In a breaker's trip unit this part carries an actuator's stroke to a catch, and the handle's return stroke back to the actuator. Datum: the plunger's axis, level with the catch's nose; X across, Y along the stroke, Z forward.
- The plunger is 4 mm thick with a knurled end. That end lies at Y −4.7 when fully reset, −3.7 when cocked and 0.8 when fired. Its spring gives 50 N.
- The actuator's body ends at Y −13.
- Catch: nose 3 mm wide, at Z 1.9, 14.5 mm from its pivot. It lets go after about 6°.
- Two handle arms, at X ±24.7 to ±27.2, push the part back to full reset. They touch it at Y 49.7, Z 2.5 first and at Y 44.2, Z −3.2 last.
- Two steel flanges, at X ±21.9 to ±24.4, end at Z −4.6 and can guide it. The mechanism between them must stay clear.
- 10,000 a year.

One piece has to strike in the middle and be pushed back at two points 52 mm apart, with a mechanism in between. That makes it a fork, injection moulded in glass-filled polyamide.

The hub takes the plunger in a hole of 3.96 mm, 7.5 mm deep, so the knurled end presses in and holds. A 2.5 mm wall in front of it strikes the catch. When cocked it stands 1.2 mm short of the nose, and at full stroke it has pushed it by 3.3 mm: 3.3 / 14.5 = 0.23 rad, or 13°.

The two legs are 4 x 4 mm and slide on the flanges, which keep the fork from tipping. The handle arms move on an arc, so their contact shifts by 5.7 mm in height. The pads at the tips are therefore 9.5 mm high.

At reset each tip takes half of 50 N. In the crossbar beside the hub this gives 25 × 21.5 / 39 mm³ = 14 MPa, which the material carries easily.

CAD program (FreeCAD, mm):

```python
"""Reset fork. It rides on the flanges. Its hub strikes the catch; at reset the handle arms push its tips, and so recock the actuator.

The origin is on the hub's striking face, level with the legs' underside: Z 0 here is Z -4.5 from the brief's datum, and Y 0 is Y -2.2 when fully reset.
"""

import FreeCAD as App
import Part
from FreeCAD import Vector
from math import cos, radians, sin, tan

DRAFT = 0.6
BOARD_Z = 81
BOARD_T = 1.6
BOARD_TOP = BOARD_Z + BOARD_T
ACTUATOR_AXIS = 8
PLUNGER_D = 4
FORK_Y = -51.7
FORK_SEAT = 2.5
PIVOT_Y = 32
PIVOT_Z = 61
SWING = 25
ARM_X = 24.7
FLANGE_TOP = 25
RUN = 0.1
ARM_NOSE, ARM_NOSE_R = (-19, 38), 4


def turned(point, angle):
    u, v, a = point[0], point[1], radians(angle)
    return u * cos(a) - v * sin(a), u * sin(a) + v * cos(a)


def outline(corners, z=0, inset=0):
    """A closed wire at z from corners (x, y), or (x, y, radius), in either order, moved inwards by inset."""
    if sum(a[0] * b[1] - a[1] * b[0] for a, b in zip(corners, corners[1:] + corners[:1])) < 0:
        corners = corners[::-1]
    points = [Vector(c[0], c[1], z) for c in corners]
    bends = []
    for i, (x, y, *radius) in enumerate(corners):
        a = (points[i] - points[i - 1]).normalize()
        b = (points[(i + 1) % len(points)] - points[i]).normalize()
        na, nb = Vector(-a.y, a.x, 0), Vector(-b.y, b.x, 0)
        p = points[i] + (na + nb) * (inset / (1 + na.dot(nb)))
        if radius:
            # An inset tightens the outer corners and widens the inner ones
            r = radius[0] - inset if a.cross(b).z > 0 else radius[0] + inset
            half_turn = a.getAngle(b) / 2
            t = r * tan(half_turn)
            middle = p + (b - a).normalize() * (r / cos(half_turn) - r)
            bends.append((p - a * t, middle, p + b * t))
        else:
            bends.append((p, None, p))
    edges = []
    for (start, middle, end), following in zip(bends, bends[1:] + bends[:1]):
        if middle is not None:
            edges.append(Part.Arc(start, middle, end).toShape())
        edges.append(Part.LineSegment(end, following[0]).toShape())
    return Part.Wire(edges)


def drafted(corners, height):
    """Extrudes an outline up from z = 0, narrowing as it goes."""
    top = outline(corners, height, height * tan(radians(DRAFT)))
    return Part.makeLoft([outline(corners), top], True, True)


def block(x0, x1, y0, y1, height):
    return drafted([(x0, y0), (x1, y0), (x1, y1), (x0, y1)], height)


FORK_AXIS = BOARD_TOP + ACTUATOR_AXIS - PIVOT_Z - FLANGE_TOP - RUN

tip = PIVOT_Y + turned(ARM_NOSE, SWING)[0] - ARM_NOSE_R - FORK_Y
half = [(4, -8), (26.4, -6, 3), (26.4, tip - 12), (28, tip - 7), (28, tip), (22.4, tip), (22.4, -0.3, 3)]
fork = drafted(half + [(-x, *rest) for x, *rest in half[::-1]], 4)
fork = fork.fuse(block(-4.5, 4.5, -10, 0, 2 * FORK_AXIS))
for s in (-1, 1):
    fork = fork.fuse(block(s * (ARM_X + 0.1), s * 28, tip - 6, tip, 9.5))
fork = fork.removeSplitter()
rod = Part.makeCylinder((PLUNGER_D - 0.04) / 2, 10, Vector(0, -FORK_SEAT, FORK_AXIS), Vector(0, -1, 0))
fork = fork.cut(rod).removeSplitter()

result = fork
Part.show(result)
```
